This is the hidden core of a cable lock; it lines up key plug, pin and latch. Datum: the base plate's face and centre, x towards the pin's entry.

- Plug: 11 mm under its flange, narrowing downwards with 0.5° of draft, axis x 0, y −10.5, flange seat at z 18.2. Two 20° lugs, 1.3 deep, reach radius 6.5; the turn is 90°. When locked, wafers 4.6 wide (z 8.7 to 16.5) spring out along y to radius 6.6. So does a retainer, top at z 5.5, which must snap in.
- Pin: 6.5 mm, along x at y 8, z 11.5; its groove spans x −2 to −3.8.
- Slider: 13.2 wide, z 1.1 to 2.1, front stop at y 12. Its upright 1 mm tongue, centred at x −2.7, enters the groove. A 3.2 mm spring at x 3 pushes it from y −2.9.
- Housing: 16.9 wide inside at the foot.

Loads: 200 N along the pin, or across it at x 27.7. 200,000 a year.

Three mechanisms must stay in line under 200 N, so one zinc die casting holds them all. It is parted at the pin's height, z 11.5, and drafted both ways from there. Bays keep it light, with webs of 1.2 mm.

The pin runs in a barrel from x 8 to −2, with a lead-in. Its bore is 6.85 mm at the mouth and narrows with 0.5° of draft. The barrel ends 0.2 mm from the tongue, so a pull on the pin presses the tongue flat against zinc. A sideways pull puts about 640 N on the mouth, where the side wall is 2.8 mm thick.

The plug's bore is 11.2 mm at the top and narrows with the plug's own 0.5° of draft, to 10.98 mm at the ledge, so the play stays 0.1 mm a side. It has two grooves for the wafers. Ramps in the grooves press the retainer in as the plug is pushed home, and it springs out under a ledge at z 5.7. Two arc recesses of 110° give the 20° lugs their quarter turn.

Below, a track guides the slider and stops it at the front, and a small post seats the spring.

The part in FreeCAD (millimetres):

```python
"""Lock body. One casting holds the wafer grooves, the pin's barrel and the slider's track. It is drafted both ways from the pin's height"""

import FreeCAD as App
import Part
from FreeCAD import Vector
from math import radians, sin, tan

INNER_R = 0.5
CORE_DRAFT = 0.6
PLAY = 0.1
HOUSING_W = 20.5
HOUSING_L = 40
HOUSING_H = 20
HOUSING_R = 7
PLUG_Y = -10.5
PIN_Y = 8
PIN_Z = 11.5
HOUSING_WALL = 1.8
ENTRY_D = 7.5  # clears the pin's nose, so that only the zinc barrel carries it
BODY_W, BODY_FRONT, BODY_WALL, BODY_Z = 16.4, 14.5, 1.2, 3.5
BAY_BACK, BAY_FRONT, LIP_X = -2.8, 12.5, 5.4  # the cored bays, and the lip that holds the slider down
BARREL_D, BORE_D, BORE_DRAFT, BARREL_MOUTH, BARREL_END = 11, 6.85, 0.5, 8, -2  # the pin's barrel, from its mouth
GROOVE_FLOOR, GROOVE_RAMP, GROOVE_LEAD, LEDGE_Z = 8.4, 1.6, 0.55, 5.7  # wafer grooves run out above the retainer's ledge
FACE_D = 14
BREAK = 0.3
PLUG_D = 11
KEY_TURN, LUG_ARC, LUG_H = 90, 20, 1.3
WAFER_W = 4.6
WAFER_D = 10.8
WAFER_THROW = 1.2
SLIDER_W = 13.2
SLIDER_T = 1
SLIDER_Z = 1.1
SLIDER_FRONT = 12
SLIDER_PLAY, TRACK_PLAY = 0.2, 0.3  # beside the tongue and under the lip; beside the tail
TONGUE_BACK = 0
RELIEF = 1.6
SPRING_X = 3
POST_W = 2.8
POST_T = 1
PIN_EDGE = 0.5
SEAT_Z = HOUSING_H - HOUSING_WALL  # top of the lock body
SWEEP_D = WAFER_D + 2 * WAFER_THROW  # the circle that a thrown wafer reaches
ROUND_Y = (HOUSING_W - HOUSING_L) / 2
TONGUE_X = BARREL_END - SLIDER_PLAY - SLIDER_T / 2
BACKING_X = TONGUE_X - SLIDER_T / 2 - SLIDER_PLAY
SEAT_Y = BAY_BACK - PLAY
UP = Vector(0, 0, 1)


def join_arcs(arcs):
    """A closed wire of arcs with straight lines between them."""
    edges = []
    for arc, following in zip(arcs, arcs[1:] + arcs[:1]):
        start = arc.valueAt(arc.LastParameter)
        end = following.valueAt(following.FirstParameter)
        edges += [arc, Part.makeLine(start, end)]
    return Part.Wire(edges)


def body_outline(z):
    """The housing's outline, drawn in to the body's width and by the draft at this height."""
    inset = abs(z - PIN_Z) * tan(radians(CORE_DRAFT))
    side = BODY_W / 2
    radius = HOUSING_R + (BODY_W - HOUSING_W) / 2
    corner_x, corner_y = side - radius, HOUSING_L / 2 - HOUSING_R
    return join_arcs([
        Part.makeCircle(radius - inset, Vector(corner_x, corner_y, z), UP, 0, 90),
        Part.makeCircle(radius - inset, Vector(-corner_x, corner_y, z), UP, 90, 180),
        Part.makeCircle(side - inset, Vector(0, ROUND_Y, z), UP, 180, 360),
    ])


def front_limit():
    """All that lies behind the body's front, which is drafted both ways."""
    front = BODY_FRONT - HOUSING_L * tan(radians(CORE_DRAFT))
    profile = Part.makePolygon([
        Vector(-BODY_W, BODY_FRONT, PIN_Z),
        Vector(-BODY_W, front, PIN_Z + HOUSING_L),
        Vector(-BODY_W, -HOUSING_L, PIN_Z + HOUSING_L),
        Vector(-BODY_W, -HOUSING_L, PIN_Z - HOUSING_L),
        Vector(-BODY_W, front, PIN_Z - HOUSING_L),
        Vector(-BODY_W, BODY_FRONT, PIN_Z),
    ])
    return Part.Face(profile).extrude(Vector(2 * BODY_W, 0, 0))


def core(x0, x1, y0, y1, z, reach, radius=0, draft=CORE_DRAFT):
    """A rectangle between its sides, which widens with the draft from z on."""
    spread = abs(reach) * tan(radians(draft))
    ends = []
    for end_z, grow in ((z, 0), (z + reach, spread)):
        if radius:
            end = join_arcs([
                Part.makeCircle(radius + grow, Vector(x1 - radius, y1 - radius, end_z), UP, 0, 90),
                Part.makeCircle(radius + grow, Vector(x0 + radius, y1 - radius, end_z), UP, 90, 180),
                Part.makeCircle(radius + grow, Vector(x0 + radius, y0 + radius, end_z), UP, 180, 270),
                Part.makeCircle(radius + grow, Vector(x1 - radius, y0 + radius, end_z), UP, 270, 360),
            ])
        else:
            end = Part.makePolygon([
                Vector(x0 - grow, y0 - grow, end_z),
                Vector(x1 + grow, y0 - grow, end_z),
                Vector(x1 + grow, y1 + grow, end_z),
                Vector(x0 - grow, y1 + grow, end_z),
                Vector(x0 - grow, y0 - grow, end_z),
            ])
        ends.append(end)
    return Part.makeLoft(ends, True, True)


def plug_seat():
    """The plug's bore, with two arc recesses that limit the turn and two wafer grooves, whose ramps at mouth and floor cam the retainer in."""
    floor = SWEEP_D / 2 + PLAY
    slope = tan(radians(BORE_DRAFT))
    mouth = Part.makeCone(
        floor - 2 * GROOVE_LEAD, floor, GROOVE_RAMP, Vector(0, GROOVE_LEAD, SEAT_Z - GROOVE_RAMP)
    )
    ramp = Part.makeCone(
        floor - GROOVE_RAMP,
        floor + SEAT_Z - GROOVE_FLOOR,
        SEAT_Z - GROOVE_FLOOR + GROOVE_RAMP,
        Vector(0, 0, GROOVE_FLOOR - GROOVE_RAMP),
    )
    groove_x = WAFER_W / 2 + 3 * PLAY
    seat = (
        Part.makeCone(floor - SEAT_Z * slope, floor, SEAT_Z)
        .fuse(mouth)
        .common(core(-groove_x, groove_x, -FACE_D, FACE_D, SEAT_Z, -SEAT_Z, draft=-BORE_DRAFT))
        .common(ramp)
    )
    bore_r, bore_h = PLUG_D / 2 + PLAY, SEAT_Z - LEDGE_Z
    seat = seat.fuse(Part.makeCone(bore_r - bore_h * slope, bore_r, bore_h, Vector(0, 0, LEDGE_Z)))
    turn = KEY_TURN + LUG_ARC
    recess_h = LUG_H + 2 * PLAY
    recess = Part.makeCylinder(SWEEP_D / 2, recess_h, Vector(0, 0, SEAT_Z - recess_h), UP, turn)
    for middle in (90, 270):
        seat = seat.fuse(recess.rotated(Vector(0, 0, 0), UP, middle - turn / 2))
    return seat.removeSplitter().translated(Vector(0, PLUG_Y, 0))


def pin_bore():
    """A lead-in and the drafted bore"""
    depth = BARREL_MOUTH - BACKING_X + 2 * BODY_WALL
    mouth, inward = Vector(BARREL_MOUTH, PIN_Y, PIN_Z), Vector(-1, 0, 0)
    return (
        Part.makeCylinder(ENTRY_D / 2, HOUSING_W, mouth, Vector(1, 0, 0))
        .fuse(Part.makeCone(BORE_D / 2, BORE_D / 2 - depth * sin(radians(BORE_DRAFT)), depth, mouth, inward))
        .fuse(Part.makeCone(ENTRY_D / 2, ENTRY_D / 2 - 2 * PIN_EDGE, 4 * PIN_EDGE, mouth, inward))
    )


track = SLIDER_W / 2 + TRACK_PLAY
body = Part.makeLoft([body_outline(0), body_outline(PIN_Z), body_outline(SEAT_Z)], True, True)
body = body.common(front_limit())
top_edges = [edge for edge in body.Edges if edge.BoundBox.ZMin > SEAT_Z - BREAK]
body = body.makeChamfer(BREAK, top_edges)

# bays for the pin's tip, the tongue and the barrel; a rib below holds the spring down
for reach, rib in ((SEAT_Z - PIN_Z, ()), (-PIN_Z, (SPRING_X - BODY_WALL / 2, SPRING_X + BODY_WALL / 2))):
    sides = (-BODY_W, BACKING_X - BODY_WALL, BACKING_X, BARREL_END, BARREL_END + BODY_WALL, *rib, LIP_X)
    for x0, x1 in zip(sides[::2], sides[1::2]):
        body = body.cut(core(x0, x1, BAY_BACK, BAY_FRONT, PIN_Z, reach, INNER_R))

# barrel
body = body.fuse(
    Part.makeCylinder(
        BARREL_D / 2,
        LIP_X - BARREL_END,
        Vector(BARREL_END + BODY_WALL / 2, PIN_Y, PIN_Z),
        Vector(1, 0, 0),
    )
)

# room under the plug, and for the spring and the slider's bend
body = body.cut(core(-BODY_W, BODY_W, -HOUSING_L, ROUND_Y, BODY_Z, -BODY_Z))
body = body.cut(core(TONGUE_X, LIP_X - INNER_R, PLUG_Y, SLIDER_FRONT, BODY_Z, -BODY_Z))

# track, whose end is the slider's stop
track_z = SLIDER_Z + SLIDER_T + SLIDER_PLAY
body = body.cut(core(-track, track, -HOUSING_L, TONGUE_BACK - RELIEF + TRACK_PLAY, track_z, -BODY_Z))
body = body.cut(core(TONGUE_X, track, ROUND_Y, SLIDER_FRONT, track_z, -BODY_Z))

# the spring's seat
body = body.fuse(
    core(
        SPRING_X - POST_W / 2,
        SPRING_X + POST_W / 2,
        SEAT_Y - POST_T,
        SEAT_Y,
        BODY_Z,
        SLIDER_PLAY - BODY_Z,
        draft=-CORE_DRAFT,
    )
)

# the retainer runs under this ledge
body = body.cut(
    Part.makeCone(
        SWEEP_D / 2 + LEDGE_Z * tan(radians(CORE_DRAFT)), SWEEP_D / 2, LEDGE_Z, Vector(0, PLUG_Y, 0)
    )
)

result = body.cut(plug_seat()).cut(pin_bore()).removeSplitter()
Part.show(result)
```
